- Side wall that carries one edge of thirteen steel film frames, which a gripper slides in from the front.
- Datum: the wall's lower front corner, on its outer face.
- Plates: seats at heights 0 and 183 mm, 276 mm deep. The lower seat gives 10.2 mm of width. M3 screws enter 5.2 mm from both, 5 mm in from the outer face, at 14, 138 and 262 mm from the front. A drain lies 196.7 mm back and 7 mm in.
- Frames: 1.2 mm thick, at 13 mm pitch, lowest underside 10 mm up. The flat runs 5 mm in from the outer face and needs 0.5 to 1.25 mm of side play.
- A seated frame's 148 mm radius rim is centred 137.7 mm back and 143 mm in. The wall must stop it there.
- Filled levels must show from outside.
- Loads: 1 N per frame, 75 N lifting, 60 N stacked.
- Damp; no shedding.
- Yearly need: 400.

Steel frames slide on this wall for years without raising dust, so it is 6061-T6, milled from plate and hard anodised.

At 10 mm thick it takes slots 6 mm deep and 7 mm high, with 6 mm ribs between them. The root gives a frame 1 mm of side play. Each mouth opens to 11 mm high over 12 mm of length, to steer a frame that arrives high or low. A 10 mm window across all slots shows the filled levels. Behind it the ribs restart with ramps, so a drooping edge can't catch.

The slots end in a 3.5 mm upright groove over the drain. Its rear edge is bevelled at 25°, tangent to the frame's rim, and stops it on a face instead of a corner.

The M3 threads, drilled 7.5 mm deep, sit in the 10 mm of wall left above and below the slots. Outer pockets 2 mm deep save 0.14 kg and leave 2 mm behind the slots.

CAD program (FreeCAD, mm):

```python
"""Right wall. The origin is the middle of the outer face: x runs to the rear, y down, z inward.
The brief's datum, the lower front corner, lies at (-138, 91.5, 0)."""

from math import acos, sin, tan
import FreeCAD as App
import Part
from FreeCAD import Vector

WIDTH, DEPTH, HEIGHT = 286, 276, 191
EDGE = 0.5  # chamfer on the edges of walls and plates
LEDGE_T = 3
TOP_T = 5
FRAME_D, FRAME_AT = 296, -0.3  # a seated frame's centre: its rear flat stays inside the body
WALL_T, WALL_H, WALL_R = 10, HEIGHT - TOP_T - LEDGE_T, 1
SLOTS, PITCH, SLOT_H = 13, 13, 7
ROOT_SPAN = 278  # between the slot roots of both side walls: 2 over the frame's flats
SKIN = (WIDTH - ROOT_SPAN) / 2
LEAD, FLARE, NOSE_R = 12, 2, 0.8  # each mouth opens by FLARE upward, downward and outward
WINDOW_AT, WINDOW_W, WINDOW_H = -18, 10, 175
RAMP, RAMP_FLARE = 17, 1.8  # second lead-in on flanks and root, from the middle of the window
GROOVE_W, STOP_DEPTH = 3.5, 2  # the groove's rear edge is bevelled: this face stops the frames
STOP_ANGLE = acos((WIDTH - 2 * WALL_T + STOP_DEPTH) / FRAME_D)  # the frame's rim touches the middle of the bevel
STOP_L = STOP_DEPTH / tan(STOP_ANGLE)
STOP_AT = FRAME_AT + FRAME_D / 2 * sin(STOP_ANGLE) - STOP_L / 2
POCKET_DEPTH, POCKET_R, POCKET_H = 2, 5, 164
FRONT_POCKET_AT = -78
FRONT_POCKET_W = 80
REAR_POCKET_AT, REAR_POCKET_W, REAR_POCKET_H = 64, 130, 52
M3 = 3
M3_CORE = 2.5
SCREW_PITCH = 124
TAP_DEPTH, DRILL_DEPTH = 6, 7.5  # in the walls' edges
REAR_POCKETS = [(REAR_POCKET_AT, s * (POCKET_H - REAR_POCKET_H) / 2, REAR_POCKET_W, REAR_POCKET_H) for s in (-1, 1)]
RIGHT_POCKETS = REAR_POCKETS + [(FRONT_POCKET_AT, 0, FRONT_POCKET_W, POCKET_H)]


def slot_flank():
    """One flank of a slot, from the mouth to the groove, about the slot's middle."""
    half = SLOT_H / 2
    return [(-DEPTH / 2, half + FLARE), (-DEPTH / 2 + LEAD, half), (WINDOW_AT - WINDOW_W / 2, half),
            (WINDOW_AT, half + RAMP_FLARE), (WINDOW_AT + RAMP, half), (STOP_AT - GROOVE_W, half)]


def prism(points, direction):
    """A closed polygon, extruded."""
    return Part.Face(Part.makePolygon(points + points[:1])).extrude(direction)


def rounded_box(x, y, w, h, t, r):
    """A plate on z = 0 about (x, y), with rounded corners."""
    box = Part.makeBox(w, h, t, Vector(x - w / 2, y - h / 2, 0))
    return box.makeFillet(r, [e for e in box.Edges if e.BoundBox.ZLength > t / 2])


front = -DEPTH / 2
side = [(front - LEAD, PITCH / 2), (front, PITCH / 2)] + slot_flank()
outline = [(x, -y) for x, y in side] + side[::-1]
slot = prism([Vector(x, y, SKIN - FLARE) for x, y in outline], Vector(0, 0, WALL_T))
noses = [e for e in slot.Edges
         if abs(e.Length - WALL_T) < 0.01
         and abs(e.CenterOfMass.x - front) < 0.01
         and abs(e.CenterOfMass.y) < PITCH / 2 - 0.01]
slot = slot.makeFillet(NOSE_R, noses)

# the root, which falls away at the mouth and at the window
root = [(front, 0), (STOP_AT, 0), (STOP_AT, SKIN), (WINDOW_AT + RAMP, SKIN), (WINDOW_AT, SKIN - RAMP_FLARE),
        (WINDOW_AT - WINDOW_W / 2, SKIN), (front + LEAD, SKIN), (front, SKIN - FLARE)]
slot = slot.cut(prism([Vector(x, -PITCH, z) for x, z in root], Vector(0, 2 * PITCH, 0)))

wall = rounded_box(0, 0, DEPTH, WALL_H, WALL_T, WALL_R)
for i in range(SLOTS):
    wall = wall.cut(slot.translated(Vector(0, (i - (SLOTS - 1) / 2) * PITCH, 0)))
wall = wall.removeSplitter()
wall = wall.cut(Part.makeBox(GROOVE_W, WALL_H, WALL_T, Vector(STOP_AT - GROOVE_W, -WALL_H / 2, SKIN)))
wall = wall.removeSplitter()

r = WINDOW_W / 2
end = WINDOW_H / 2 - r
left, right = WINDOW_AT - r, WINDOW_AT + r
window = Part.Wire([
    Part.LineSegment(Vector(right, -end, 0), Vector(right, end, 0)).toShape(),
    Part.Arc(Vector(right, end, 0), Vector(WINDOW_AT, end + r, 0), Vector(left, end, 0)).toShape(),
    Part.LineSegment(Vector(left, end, 0), Vector(left, -end, 0)).toShape(),
    Part.Arc(Vector(left, -end, 0), Vector(WINDOW_AT, -end - r, 0), Vector(right, -end, 0)).toShape(),
])
wall = wall.cut(Part.Face(window).extrude(Vector(0, 0, WALL_T)))

for x, y, w, h in RIGHT_POCKETS:
    wall = wall.cut(rounded_box(x, y, w, h, POCKET_DEPTH, POCKET_R))
wall = wall.removeSplitter()

wall = wall.makeChamfer(EDGE, [e for e in wall.Edges
                               if abs(e.CenterOfMass.z) < 1e-4 or abs(e.CenterOfMass.z - WALL_T) < 1e-4])

# the frame stop
stop = [(STOP_AT, WALL_T - STOP_DEPTH), (STOP_AT + STOP_L, WALL_T), (STOP_AT, WALL_T)]
wall = wall.cut(prism([Vector(x, -WALL_H, z) for x, z in stop], Vector(0, 2 * WALL_H, 0)))

for s in (-1, 1):
    for k in (-1, 0, 1):
        at = Vector(k * SCREW_PITCH, s * WALL_H / 2, WALL_T / 2)
        inward = Vector(0, -s, 0)
        wall = wall.cut(Part.makeCylinder(M3 / 2, TAP_DEPTH, at, inward))
        wall = wall.cut(Part.makeCylinder(M3_CORE / 2, DRILL_DEPTH, at, inward))

result = wall.removeSplitter()
Part.show(result)
```
